A robot's wrist housing is open at its tail, where the last motor's plugs are reached. Design the lid.

The opening's face lies 61 mm from the wrist's swing axis. It measures 76 × 70 with 5 mm corner radii, and the 70 side runs along the axis. M3 threads, 7 deep, stand at (±30.5, ±27.5) from its middle. A foam gasket lies on the face, and steel rings at the screws hold the gap at 1 mm.

The wrist swings between two cheeks 72 apart, and the forearm behind begins 88 from the axis, with 11 mm radii where it meets the cheeks. The lid carries no load beyond the gasket's pressure and a knock from a careless hand. It sees coolant splash. Teachers take it off for repairs. 200 a year.

A flat lid is enough, because the wrist already has the room for motor and plugs. It follows the housing's 76 × 70 outline, which leaves 1 mm to each cheek.

It is 4 mm thick. With the 1 mm seam its top lies 66 mm from the swing axis, so its corners pass at no more than √(66² + 38²) = 76 mm, 12 mm clear of the forearm's wall. In the radii beside the cheeks the wall comes in to 82 mm, but there the lid's own rounded and bevelled corners reach only 73 mm, which leaves 9 mm.

The thickness also allows seats 2 mm deep for the M3 heads, with 2 mm left beneath them. An M3 × 8 then has 5 mm in the thread. Because of the seats and the 2 mm bevel round the top, the lid is milled from 6061-T6 plate; a plain laser blank would have neither. It is painted.

CAD program (OpenSCAD, mm):

```openscad
// Wrist cap. Its underside is z = 0, 1 mm above the opening's face, and the swing axis runs along y.

$fn = 96;

CLEAR = 3.4;  // M3
WRIST_BOX = [76, 70];
WRIST_CAP = 4;
WRIST_CORNER = 5;
SEAT = 6.5;
SEAT_DEPTH = 2;
eps = 0.01;

function corners(width, height) =
    [for (p = [[1, 1], [-1, 1], [-1, -1], [1, -1]]) [p[0] * width / 2, p[1] * height / 2]];

WRIST_CAP_POINTS = corners(WRIST_BOX[0] - 15, WRIST_BOX[1] - 15);
WRIST_CAP_BEVEL = 2;

module bevelled_pad() {
    straight = WRIST_CAP - WRIST_CAP_BEVEL;
    hull()
        for (p = corners(WRIST_BOX[0] - 2 * WRIST_CORNER, WRIST_BOX[1] - 2 * WRIST_CORNER))
            translate(p) {
                cylinder(r = WRIST_CORNER, h = straight);
                translate([0, 0, straight])
                    cylinder(r1 = WRIST_CORNER, r2 = WRIST_CORNER - WRIST_CAP_BEVEL, h = WRIST_CAP_BEVEL);
            }
}

module screw_hole() {
    translate([0, 0, -eps])
        cylinder(d = CLEAR, h = WRIST_CAP + 2 * eps);
    translate([0, 0, WRIST_CAP - SEAT_DEPTH])
        cylinder(d = SEAT, h = SEAT_DEPTH + eps);
}

difference() {
    bevelled_pad();
    for (p = WRIST_CAP_POINTS)
        translate(p)
            screw_hole();
}
```
